- Takes 6 W from a processor into a fan's air stream.
- Datum: underside of the plastic tray that carries it, on the processor's axis; x forward, y left, mm.
- The processor, 17 × 17, faces down with its face 3 above the datum. An 18 × 18 thermal pad works at 1 mm thick.
- The tray is 1.6 thick, with a window 24.6 in x by 52.8 in y. Four M3 × 8 screws come down through it at (±16, ±22).
- Below, a 1 mm partition has its top at 16 under the datum. A 35.5 mm hole in it, on the processor's axis, lets the air up. M3 screws on a 32 mm square reach 5 mm up past it and carry the 40 mm fan.
- Air comes up from the fan and leaves to both sides, along y.
- Damp air. One per aircraft, 20,000 a year.

Air leaves sideways, so the fins run along y and the whole shape is one constant section. I saw it from a 6063 extrusion, 52 mm long, then drill, tap and anodise it.

A 24 mm wide pedestal rises 2 mm through the tray's window and leaves the pad its 1 mm. The base is 3.5 mm thick and 56 mm wide.

Ten fins hang 12.5 mm down to the partition. Its hole reaches only 17.75 mm from the axis, so it feeds the five channels between the fins at ±16 mm, and the channels outside them get no stream. The ten sides that the air sweeps give 10 × 12.5 × 52 = 6,500 mm². At an assumed 30 W/m²K, 6 W warms them about 31 °C above the air.

Eight of the fins are thin, 1.8 mm at the root. The two at ±16 mm are about 5 mm thick, because both sets of M3 threads lie on those lines. The tray's threads sit at y ±22 and the fan's at ±16, so holes drilled from opposite ends pass each other.

The model, in OpenSCAD:

```openscad
// Heat sink. The brief's datum lies at x = 88, y = 0, z = 114; z points up.

$fn = 96;
eps = 0.01;

TAP = 3;
TAP_DRILL = 2.5;
DECK_LOW = 114;
SINK_X = 88;
SINK_SIZE = [56, 52];
SINK_BASE = 3.5;
FIN_LOW = 98;
PEDESTAL = [24, 2];
FAN_PITCH = 32;

function corners(dx, dy, x = 0) =
    [for (sx = [1, -1], sy = [1, -1]) [x + sx * dx, sy * dy]];

SINK_SCREWS = corners(16, 22, SINK_X);
FAN_SCREWS = corners(FAN_PITCH / 2, FAN_PITCH / 2, SINK_X);

// A drilled hole with its point, going up from z = 0; a thread stands at its major diameter.
module tapped(length) {
    r = TAP_DRILL / 2;
    wide = TAP / 2;
    depth = length + 1.5;
    rotate_extrude()
        polygon([
            [0, -eps], [wide, -eps], [wide, length], [r, length],
            [r, depth], [0, depth + 0.6 * r]
        ]);
}

// The heat sink's extruded section in x and z; two stout fins take the screws.
module sink_section() {
    w = SINK_SIZE[0] / 2;
    root = DECK_LOW - SINK_BASE;
    step = PEDESTAL[0] / 2;
    fins = [-w + 0.9, -22.5, -FAN_PITCH / 2, -8.4, -2.8,
            2.8, 8.4, FAN_PITCH / 2, 22.5, w - 0.9];
    translate([SINK_X, 0])
        polygon(concat(
            [for (x = fins)
                let (stout = abs(x) == FAN_PITCH / 2,
                     base = stout ? 2.6 : 0.9,
                     tip = stout ? 2.5 : 0.6)
                each [[x - base, root], [x - tip, FIN_LOW],
                      [x + tip, FIN_LOW], [x + base, root]]],
            [[w, DECK_LOW], [step, DECK_LOW],
             [step, DECK_LOW + PEDESTAL[1]], [-step, DECK_LOW + PEDESTAL[1]],
             [-step, DECK_LOW], [-w, DECK_LOW]]
        ));
}

module sink_holes() {
    for (p = SINK_SCREWS)
        translate([p[0], p[1], DECK_LOW])
            rotate([180, 0, 0])
                tapped(7.5);
    for (p = FAN_SCREWS)
        translate([p[0], p[1], FIN_LOW])
            tapped(7);
}

module sink() {
    difference() {
        rotate([90, 0, 0])
            linear_extrude(height = SINK_SIZE[1], center = true)
                sink_section();
        sink_holes();
    }
}

sink();
```
